We need the body of a robot's middle wrist joint: a barrel for the drive and, square to it, a branch that is fixed to the joint before. From the crossing of their axes, the branch's socket ends at 77.6 mm and the barrel's open output end at 48 mm.

The socket takes a 68 mm spigot, 8 mm deep, with eleven radial M3 screws and a 3 mm pin under a rubber band 8.5 mm wide. In the barrel, a 62 mm bearing and a 66 mm gear mount are screwed together through a 4 mm wall, whose bearing side lies 36.7 mm from the crossing. Eight M3 and one dowel pass it on a 54 mm circle. The drive drops in from the other end. Its circuit board, 67 mm across, lies 28.8 mm beyond the crossing, and its plugs must be within reach. The wires from the joint before come to it through the branch. A lid closes that end. At the output end a flat PTFE ring, which turns with the output, seals against the barrel's end face. Peak torque is 28 N m, sealing IP54, and 3,000 are made a year.

A hollow T with thin walls, 3,000 times a year, is a job for die casting in A380. Barrel and branch are both 75 mm across, and each is hollowed by a straight core with 1° of draft. The barrel's wall is 3.9 mm at the web and thins to about 2.6 mm at the highest point of the rim.

The web is cast in and turned on both sides. A 62 mm seat, 2 mm deep, centres the bearing; the web's own bore is 44.5 mm and only lets the gear mount through. The socket is bored to 68 mm in line with the branch.

The lid's rim slopes by 22°. On the branch side it stays above the branch, and on the far side it lies 30 mm lower, under the board, so that the plugs can be reached from the side. It is milled flat for the lid's seal.

The screw heads are countersunk under the rubber band. A slot in the socket takes the pin and sets the angle.

The part in CadQuery (millimetres):

```python
"""Wrist 2 housing. z runs along the barrel toward the lid, x along the branch. The axes cross at z = 48.7, and the barrel's output end is at z = 0.7."""

from math import cos, radians, sin, tan
import cadquery as cq

FOREARM_OFFSET = 7
WRIST_1_OFFSET = 133.3
LEAD = 0.5  # lead-in chamfer
CLEAR = {2: 2.4, 3: 3.4, 4: 4.5, 5: 5.5, 6: 6.6, 8: 8.5}
SUNK_HEAD = {3: (6.72, 2), 4: (8.96, 2.5)}  # ISO 10642: across, key


class SMALL_SEAM:
    r = 37.5
    band = 8.5
    bore = 34
    depth = 8
    screw = 3


SEAM_PLACES = 12  # the pin and eleven screws
SEAM_PIN = 3
SEAM_SLOT = 3.1
SEAM_SINK = 0.2  # screw heads and pin lie this far under the flat ring
GROOVE = 1
SEAM_GAP = 0.7  # socket's end to the turning housing
CORE_DRAFT = 1
CAST_LAND = 1.2  # shoulder behind a socket's bore
FLANGE_TOP, RACE_SEAT = 1, 2
WEB_PLAY = 0.25  # the gear mount passes the web with play, and is centred by the output bearing itself
WEB_PIN = (3, 8)
RIM_LAP = 1.2
BLEND_SPREAD = 0.6  # the blend between barrel and branch widens toward the flanks


class SMALL:
    seam = SMALL_SEAM
    r = SMALL_SEAM.r
    out = 48.7
    crotch = (4, 1.2)
    rim = 72.5
    slant = 22
    # housing's inside
    mouth = 32.5
    web = 4
    register = 22
    bore = 33.6
    # crossed roller bearing and output
    race_r = 31
    race_wide = 10
    race_screws = (27, 8, 22.5, 3, 16)
    # levels that follow from the stack
    race_z = FLANGE_TOP + 1
    web_z = race_z + race_wide
    mount_z = web_z + web
    web_bore = register + WEB_PLAY
    web_pin = (race_screws[0], 1, 180, *WEB_PIN)


LONG_BRANCH = WRIST_1_OFFSET - FOREARM_OFFSET - SMALL.out


def slope(angle):
    return tan(radians(angle))


def turned(*corners):
    """Round piece about z through corners (r, z)."""
    return cq.Workplane("XZ").polyline(corners).close().revolve(360, (0, 0, 0), (0, 1, 0))


def turned_along_branch(x, *corners):
    """Round piece about the branch's axis through corners (distance from x, r)."""
    return (
        cq.Workplane("XZ", origin=(x, 0, j.out))
        .polyline(corners).close()
        .revolve(360, (0, 0, 0), (1, 0, 0))
    )


def housing_skin(j, branch, stock=0):
    """Barrel and branch, of one diameter, with a blend between them."""
    tees = []
    for angle in range(-88, 89, 11):
        w, y = j.r * cos(radians(angle)), j.r * sin(radians(angle))
        low, high, end = SEAM_GAP - stock, j.out + j.r + 15, branch + stock
        under, over = [crotch + BLEND_SPREAD * (j.r - w) for crotch in j.crotch]
        tee = (
            cq.Workplane("XZ", origin=(0, -y, 0))
            .moveTo(-w, low)
            .lineTo(w, low)
            .lineTo(w, j.out - w - under)
            .tangentArcPoint((under, under), relative=True)
            .lineTo(end, j.out - w)
            .lineTo(end, j.out + w)
            .lineTo(w + over, j.out + w)
            .tangentArcPoint((-over, over), relative=True)
            .lineTo(w, high)
            .lineTo(-w, high)
            .close()
        )
        tees.append(tee.val())
    return cq.Workplane(obj=cq.Solid.makeLoft(tees))


def branch_room(j, branch):
    """The hollow of the branch, open to the motor room above the web."""
    mouth = j.seam.bore - CAST_LAND + (j.seam.depth + 2) * slope(CORE_DRAFT)
    long = branch + 2
    room = turned_along_branch(0, (0, 0), (0, mouth - long * slope(CORE_DRAFT)), (long, mouth), (long, 0))
    return room.cut(cq.Workplane("XY").circle(j.r - 1).extrude(j.mount_z + 1))


j = SMALL
branch = LONG_BRANCH
seam = j.seam

# barrel and branch, cut to length and under the slanted rim
left, rim = -2 * j.r, j.rim + RIM_LAP
envelope = (
    cq.Workplane("XZ")
    .polyline([
        (left, SEAM_GAP),
        (branch, SEAM_GAP),
        (branch, rim + branch * slope(j.slant)),
        (left, rim + left * slope(j.slant)),
    ])
    .close()
    .extrude(2 * j.r, both=True)
)
case = housing_skin(j, branch, LEAD).intersect(envelope)

# motor room
top = j.out + j.r + 20
case = case.cut(turned(
    (0, j.mount_z), (j.bore, j.mount_z),
    (j.bore + (top - j.mount_z) * slope(CORE_DRAFT), top), (0, top)))

# from the end face over the bearing's seat to the web's bore
seat = j.web_z - RACE_SEAT
case = case.cut(turned(
    (0, 0), (j.mouth, 0), (j.mouth, seat),
    (j.race_r + LEAD, seat), (j.race_r, seat + LEAD), (j.race_r, j.web_z),
    (j.web_bore, j.web_z), (j.web_bore, j.mount_z + 1), (0, j.mount_z + 1)))

case = case.cut(branch_room(j, branch))

# bearing screws and pin through the web
for r, count, first, screw, _ in (j.race_screws, j.web_pin):
    case = case.cut(
        cq.Workplane("XY", origin=(0, 0, j.web_z))
        .polarArray(r, first, 360, count)
        .circle(CLEAR[screw] / 2)
        .extrude(j.web)
    )

# socket's flat ring and bore
case = case.cut(
    cq.Workplane("YZ", origin=(branch - seam.band, 0, j.out))
    .circle(seam.r + 2)
    .circle(seam.r - GROOVE)
    .extrude(seam.band + 1)
)
case = case.cut(turned_along_branch(
    branch,
    (1, 0), (1, seam.bore + LEAD + 1), (-LEAD, seam.bore), (-seam.depth, seam.bore), (-seam.depth, 0)))

# socket's countersunk screws, all round but for the pin's place at the bottom
head, hole, wall = SUNK_HEAD[seam.screw][0] / 2, CLEAR[seam.screw] / 2, seam.r - seam.bore
countersunk = turned(
    (0, 0.3), (head + 0.3, 0.3), (hole, hole - head), (hole, -wall), (0, -wall)
).translate((branch - seam.band / 2, 0, j.out + seam.r - GROOVE - SEAM_SINK))
for k in range(1, SEAM_PLACES):
    case = case.cut(countersunk.rotate((0, 0, j.out), (1, 0, j.out), 180 + k * 360 / SEAM_PLACES))

# slot for the seam's pin
slot_depth = seam.band / 2 + SEAM_PIN / 2 + 0.5
case = case.cut(
    cq.Workplane("XY", origin=(branch, 0, j.out - seam.bore))
    .box(2 * slot_depth, SEAM_SLOT, 2 * wall)
)

result = case
```
